Large wheel of the first reduction in a small actuator, 4:1. It is driven by a brass pinion with 12 teeth, module 0.8, 20 degrees, profile shift +0.3, 11 mm wide, at a centre distance of 24 mm. It sits on the 8.04 mm tail of the next pinion and must turn with it.

The output screw runs parallel, 28.8 mm from this wheel's centre, and carries lock nuts 15 mm across corners at the same level. The next gear's face is 8 mm from the rear face of this wheel's space.

The wheel turns at 800 rpm for a minute or two a day and passes 0.8 Nm at most. It runs in grease from -30 to +45 °C. We make 25 a year.

With 12 teeth driving at 4:1, this wheel has 48. The pinion's +0.3 shift saves it from undercut; I give the wheel -0.3, which keeps the centre distance at the plain 24 mm. Its teeth are thinned by 0.08 mm for backlash, so cold or a little runout doesn't bind them.

The outside is then 39.5 mm, which clears the lock nuts by 1.5 mm.

At 0.8 Nm the tooth force is 42 N. Over a 6 mm face that bends the teeth with roughly 22 MPa, so plain C45 needs no hardening. The 6 mm face also stays within the pinion's 11 mm with some play along the shaft.

The bore is reamed to 8.00 mm and pressed on the 8.04 mm tail, which saves a key on so small a shaft. The blank is turned and reamed from bar, then hobbed. It is a plain disc, with no hub or web.

The model, in CadQuery:

```python
"""Idler gear."""

from math import acos, cos, pi, radians, sin, tan
import cadquery as cq

SPUR_MODULE = 0.8
IDLER_TEETH = 48
SHIFT = 0.3
BACKLASH = 0.08
IDLER_GEAR_W = 6
IDLER_SEAT_D = 8


def teeth(module, count, shift=0, backlash=0):
    """The outline of a 20 degree involute wheel, with a tooth on +x."""
    slope = radians(20)
    pitch_r = module * count / 2
    base_r, tip_r, root_r = pitch_r * cos(slope), pitch_r + module * (1 + shift), pitch_r - module * (1.25 - shift)

    def flank(r, side, k):
        roll = acos(min(base_r / r, 1))
        half = (pi / 2 + 2 * shift * tan(slope)) / count - backlash / 2 / pitch_r + tan(slope) - slope - tan(roll) + roll
        angle = 2 * pi * k / count + side * half
        return r * cos(angle), r * sin(angle)

    low = max(base_r, root_r)
    mid = (low + tip_r) / 2
    outline = cq.Workplane("XY").moveTo(*flank(root_r, -1, 0))
    for k in range(count):
        if k > 0:
            outline = outline.lineTo(*flank(root_r, -1, k))
        if low > root_r:
            outline = outline.lineTo(*flank(low, -1, k))
        outline = (
            outline.threePointArc(flank(mid, -1, k), flank(tip_r, -1, k))
            .lineTo(*flank(tip_r, 1, k))
            .threePointArc(flank(mid, 1, k), flank(low, 1, k))
        )
        if low > root_r:
            outline = outline.lineTo(*flank(root_r, 1, k))
    return outline.close()


def make_idler_gear():
    return (
        teeth(SPUR_MODULE, IDLER_TEETH, -SHIFT, BACKLASH)
        .extrude(IDLER_GEAR_W)
        .cut(cq.Workplane("XY").circle(IDLER_SEAT_D / 2).extrude(IDLER_GEAR_W))
    )


result = make_idler_gear()
```
